Each arm of a tricopter carries two motors at its end and all their leads inside. Distances run from the aircraft's centre. Clamps of 30 mm bore and 10 mm width grip the arm at 66 and 96 mm, with 3.8 mm pegs, 1 mm high, from above and below. The motor housing grips it from 224 to 266 mm, with the same pegs at 245. Four 3 mm power leads and two 1.6 mm signal leads come down through a plate window centred at 81 mm, 17 mm long and 18 wide. A 3 mm pin enters from below at 108 mm on the front arms, or from above at 116 mm on the tail arm. Nothing may reach inside 55 mm. The motors lift with up to 45 N at 315 mm. The yearly need is 1,500.

A stock 30 x 1 mm tube of 6061 fits the clamps and leaves a 28 mm bore for the leads. It is sawn to 205 mm, from the inner clamp's face to the end of the housing's grip, then milled, drilled, deburred and anodised.

Bending is greatest at the outer clamp: 45 x 219 = 9,860 N mm. With the peg holes taken out, about 530 mm³ of section modulus remain, which gives 19 MPa, so 1 mm of wall is enough.

The cable slot, 17 x 16 mm with 3 mm corners, is cut in the upper wall only and lies between the clamps, where the bending moment is already falling. The power leads pass 1.5 mm from its sides, and sharp edges could cut their insulation: the edges of the slot and of both ends of the tube are therefore rounded to 0.3 mm, inside and out, before anodising. Peg holes of 4 mm go through both walls at 5, 35 and 184 mm from the inner end. Every tube gets both 3.5 mm pin holes, one below and one above, so a single part serves front and tail.

The part in build123d (millimetres):

```python
"""Arm tube, along x from its inner end, which lies 61 mm from the aircraft's centre; +z is up."""

from build123d import *

ARM_REACH = 315  # centre to each rotor axis
PEG_HOLE = 4
TUBE_WALL = 1
ARM_D = 30
ARM_ROOT, ARM_LENGTH = 61, 205
CLAMP_AT = (66, 96)  # along each arm
WINDOW_AT = 81
CABLE_SLOT, CABLE_SLOT_R = (17, 16), 3  # in the arm tube under it
EDGE_BREAK = 0.3  # radius on the edges of the slot and of both ends, which could cut the leads
LOCK_AT, POST_AT = 108, 116  # lock screws under the front arms, canopy post over the tail arm
PIN_HOLE = 3.5
POD_PEG = -70
TOP = (Align.CENTER, Align.CENTER, Align.MAX)


def tube(diameter, length):
    with BuildPart() as piece:
        with BuildSketch(Plane.YZ):
            Circle(diameter / 2)
            Circle(diameter / 2 - TUBE_WALL, mode=Mode.SUBTRACT)
        extrude(amount=length)
    return piece.part


ARM_PEGS = [at - ARM_ROOT for at in (*CLAMP_AT, ARM_REACH + POD_PEG)]

with BuildPart() as arm:
    add(tube(ARM_D, ARM_LENGTH))
    with BuildSketch():
        with Locations((WINDOW_AT - ARM_ROOT, 0)):
            RectangleRounded(*CABLE_SLOT, CABLE_SLOT_R)
    extrude(amount=ARM_D, mode=Mode.SUBTRACT)
    fillet(arm.edges().filter_by(lambda e: 2 * TUBE_WALL < e.length < ARM_LENGTH / 2), EDGE_BREAK)  # all but the seams and the slot's short upright edges
    with BuildSketch():
        with Locations((POST_AT - ARM_ROOT, 0)):
            Circle(PIN_HOLE / 2)
    extrude(amount=ARM_D, mode=Mode.SUBTRACT)
    with Locations((LOCK_AT - ARM_ROOT, 0)):
        Cylinder(PIN_HOLE / 2, ARM_D, align=TOP, mode=Mode.SUBTRACT)
    with Locations([(x, 0) for x in ARM_PEGS]):
        Hole(PEG_HOLE / 2)

result = arm.part
```
